Each arm of a six-rotor drone passes out of the body through one of these, so 1,200 are needed a year. It holds the arm tube at the body's rim and ties the two body plates together.

Datum: the tube's axis, with x = 0 at the inner face and x pointing outward. The tube is 30 mm in diameter and runs right through, with an upright 4.1 mm cross hole at x = 23. The plates lie at z = ±21, each with M3 screws at x = 4, y = ±20. Side walls 2 mm thick slide down from above. Their ends reach x = 4.7, y = ±23.8, turned 30° from square to the arm.

Full thrust lifts the part with 850 N. The tube must neither turn nor pull out, and must come out for repair. Outboard of the plates' edge, at x = 12, nothing limits the size.

An 8 mm flange, 50 mm wide and 42 mm high, fills the gap between the plates. Both its edges are tapped 11 mm deep for the M3 screws. If only two screws took the 850 N, each would see 425 N / 5 mm² = 85 MPa.

From the flange an eight-sided sleeve runs out to x = 35. Its bore is 30.1 mm, so the tube slides in. A slit and one M3 pinch screw then take up the play, and a 4 mm spring pin stops turning and pulling. Both come out for repair.

The sleeve's diagonal sides are cut through between flange and pinch ear, to save weight. Grooves 3 mm wide and 2 mm deep in the flange's ends take the slanted walls and hold them upright.

I mill it from 6061, with the bore and the sleeve's outline cut standing, the grooves from the flange's ends and the rest from two sides.

The part in CadQuery (millimetres):

```python
"""Root socket."""

import math
import cadquery as cq

SOCKET_PLAY = 0.1
LEAD_IN = 0.5
CLEAR = {2.5: 2.9, 3: 3.4, 4: 4.5}
ARM_PIN_D = 4
SLIT_W, SLIT_R, SLIT_PAST = 1, 20, 2  # pinch slits: width, radius of their end, reach into the bore
CORNER = 3.2
ARM_D = 30
PLATE_GAP = 42
WALL_GROOVE_X, WALL_GROOVE = 4.2, (3, 2)  # in the root sockets' flanks: the walls slide down these, and stand upright for the top plate
SLEEVE_AF = 35
SLEEVE_FLAT = SLEEVE_AF * math.tan(math.radians(22.5))
EAR_Y, EAR_SCREW_Y, EAR_BLEND = 25, 22, 4.2
ROOT_T = 8
ROOT_L = 35
ROOT_W = 50
ROOT_TAP = 11
ROOT_PIN, ROOT_EAR, ROOT_SCREWS, ROOT_SLIT = 12, 10, (5,), 5  # back from the mouth
BOLT_Y = 20


def block(xs, ys, zs):
    size = [abs(b - a) for a, b in (xs, ys, zs)]
    return cq.Workplane("XY").box(*size).translate((sum(xs) / 2, sum(ys) / 2, sum(zs) / 2))


def pocket(xs, ys, zs):
    return block(xs, ys, zs).edges("|Z").fillet(CORNER)


def socket(mouth, tube, depth):
    """A tube's seat, with a lead-in at its mouth."""
    r = (tube + SOCKET_PLAY) / 2
    return (
        cq.Workplane("XY")
        .polyline([
            (mouth - depth, 0),
            (mouth - depth, r),
            (mouth - LEAD_IN, r),
            (mouth, r + LEAD_IN),
            (mouth, 0),
        ])
        .close()
        .revolve(360, (0, 0, 0), (1, 0, 0))
    )


def slit(start, end, y):
    """A pinch slit, round where it runs out."""
    return (
        cq.Workplane("XY")
        .center((start + end) / 2, y)
        .slot2D(abs(end - start) + 2 * SLIT_R, 2 * SLIT_R)
        .extrude(SLIT_W / 2, both=True)
    )


def slit_offset(tube):
    return tube / 2 - SLIT_PAST + SLIT_R


# The eight-sided clamp sleeve of an arm tube along X, with its pinch ear on one side
flat, half = SLEEVE_FLAT / 2, SLEEVE_AF / 2
root = (
    cq.Workplane("YZ", origin=(ROOT_T, 0, 0))
    .polyline([
        (-EAR_Y, -flat),
        (-half, -flat),
        (-flat, -half),
        (flat, -half),
        (half, -flat),
        (half, flat),
        (flat, half),
        (-flat, half),
        (-half, flat),
        (-EAR_Y, flat),
    ])
    .close()
    .extrude(ROOT_L - ROOT_T)
    .edges("|X")
    .edges(cq.selectors.BoxSelector((0, -half - 0.1, -half), (ROOT_L, -half + 0.1, half)))
    .fillet(EAR_BLEND)
)
root = root.cut(pocket((ROOT_T, ROOT_L - ROOT_EAR), (-half, -2 * EAR_Y), (-half, half)))
for y in (-1, 1):
    for z in (-1, 1):
        root = root.cut(
            pocket(
                (ROOT_T + 2, ROOT_L - ROOT_EAR - 1),
                (y * flat, y * 2 * EAR_Y),
                (z * flat, z * (flat + half)),
            )
        )
root = root.cut(slit(ROOT_L + SLIT_R, ROOT_L - ROOT_SLIT, -slit_offset(ARM_D)))

screws = cq.Workplane("XY").pushPoints([(ROOT_L - x, -EAR_SCREW_Y) for x in ROOT_SCREWS])
root = root.cut(screws.circle(CLEAR[3] / 2).extrude(half))
root = root.cut(screws.circle(3 / 2).extrude(-half))
root = root.cut(
    cq.Workplane("XY", origin=(ROOT_L - ROOT_PIN, 0, -half)).circle(ARM_PIN_D / 2).extrude(SLEEVE_AF)
)

root = root.union(block((0, ROOT_T), (-ROOT_W / 2, ROOT_W / 2), (-PLATE_GAP / 2, PLATE_GAP / 2)))
root = root.cut(socket(ROOT_L, ARM_D, ROOT_L))
root = root.cut(
    cq.Workplane("XY")
    .pushPoints([(WALL_GROOVE_X, s * ROOT_W / 2) for s in (-1, 1)])
    .box(WALL_GROOVE[0], 2 * WALL_GROOVE[1], PLATE_GAP)
)
for s in (-1, 1):
    root = root.cut(
        cq.Workplane("XY", origin=(0, 0, s * PLATE_GAP / 2))
        .pushPoints([(ROOT_T / 2, -BOLT_Y), (ROOT_T / 2, BOLT_Y)])
        .circle(3 / 2)
        .extrude(-s * ROOT_TAP)
    )

result = root
```
